- Removable cover over the sloping front opening of a tracked carrier's hull; it also carries the driving camera.
- Datum: u from the hull's middle, v up the slope from the ridge.
- It closes on foam on a rim with M5 threads: v = -149 at u = 0, ±71, ±142; v = -78 at ±142; v = -7 at ±71, ±142.
- At all but the three at v = -149 with u = 0 and ±71, further 4 mm pieces lie on top and take the screw heads. At those three nothing may stand proud.
- Camera bracket on the back: M4 screws from behind at (±52, -30). Bracket and camera, 20 wide, and 24 over the heads of the screws in the bracket's sides, come through between v = -36 and -12.
- A steel hood will be fixed over that place, watertight.
- Room: track flaps begin at u = ±157, the deck at v = 5; the belly ends at v = -171.
- Branches, mud, water. 30 a year.

This is a flat blank, laser cut from 4 mm S235. The thickness is set by the heads and threads: an M5 countersunk head sinks about 2.9 mm below the face and still leaves metal under it, and the bracket's M4 threads get a full diameter. Steel also lets the hood be welded on, so its joint needs no seal.

The plate is 310 × 175 mm, from v = -171 to 4. It covers the edges of the hull's sides and leaves 2 mm to each flap.

Only the three free screws are countersunk. The other eight holes are plain, 5.5 mm, because their heads sit in the pieces above. The bracket's two M4 holes go right through and come out beside the hood, so their screws go in with thread sealant to keep water out.

The camera port is 28 mm wide, from v = -44 to -8. That gives the bracket 4 mm on each side and its screw heads 2 mm, and the camera can be put in from behind with the hood already welded and painted.

The part in CadQuery (millimetres):

```python
"""Nose plate."""

import cadquery as cq

LEFT = 1
RIGHT = -1
SIDES = (LEFT, RIGHT)
CLEAR = {2: 2.4, 3: 3.4, 4: 4.5, 5: 5.5, 6: 6.6, 8: 9, 10: 11, 12: 13}
SUNK_HEAD = 2.24  # ISO 10642 head, in diameters
TUB_HALF = 155
PLATE_T = 4
NOSE_TIP_V, NOSE_TOP_V = -171, 4
NOSE_SCREW = 5
NOSE_SCREW_U, NOSE_SCREW_VS = 142, (-149, -78, -7)
CAMERA_PORT = (28, -44, -8)  # width, lower and upper edge
HOLDER_SCREW_U, HOLDER_SCREW_V = 52, -30
NOSE_EDGE_SCREWS = [(k * NOSE_SCREW_U / 2, NOSE_SCREW_VS[0]) for k in (-1, 0, 1)]
COVER_SCREWS = [(NOSE_SCREW_U, NOSE_SCREW_VS[1]), (NOSE_SCREW_U, NOSE_SCREW_VS[2]), (NOSE_SCREW_U / 2, NOSE_SCREW_VS[2])]
STRIP_SCREW = (NOSE_SCREW_U, NOSE_SCREW_VS[0])
FRAME_SCREWS = NOSE_EDGE_SCREWS + [(side * u, v) for side in SIDES for u, v in [STRIP_SCREW] + COVER_SCREWS]
HOLDER_SCREWS = [(side * HOLDER_SCREW_U, HOLDER_SCREW_V) for side in SIDES]


def rounded_plate(width, low, high):
    return (
        cq.Workplane("XY", origin=(0, (low + high) / 2, 0))
        .rect(width, high - low)
        .extrude(PLATE_T)
        .edges("|Z")
        .fillet(2)
    )


plate = (
    rounded_plate(2 * TUB_HALF, NOSE_TIP_V, NOSE_TOP_V)
    .cut(rounded_plate(*CAMERA_PORT))
    .faces(">Z")
    .workplane(origin=(0, 0, PLATE_T))
    .tag("front")
    .pushPoints(NOSE_EDGE_SCREWS)
    .cskHole(CLEAR[NOSE_SCREW], SUNK_HEAD * NOSE_SCREW, 90)
    .workplaneFromTagged("front")
    .pushPoints(FRAME_SCREWS[len(NOSE_EDGE_SCREWS):])
    .hole(CLEAR[NOSE_SCREW])
    .workplaneFromTagged("front")
    .pushPoints(HOLDER_SCREWS)
    .hole(4)
)

result = plate
```
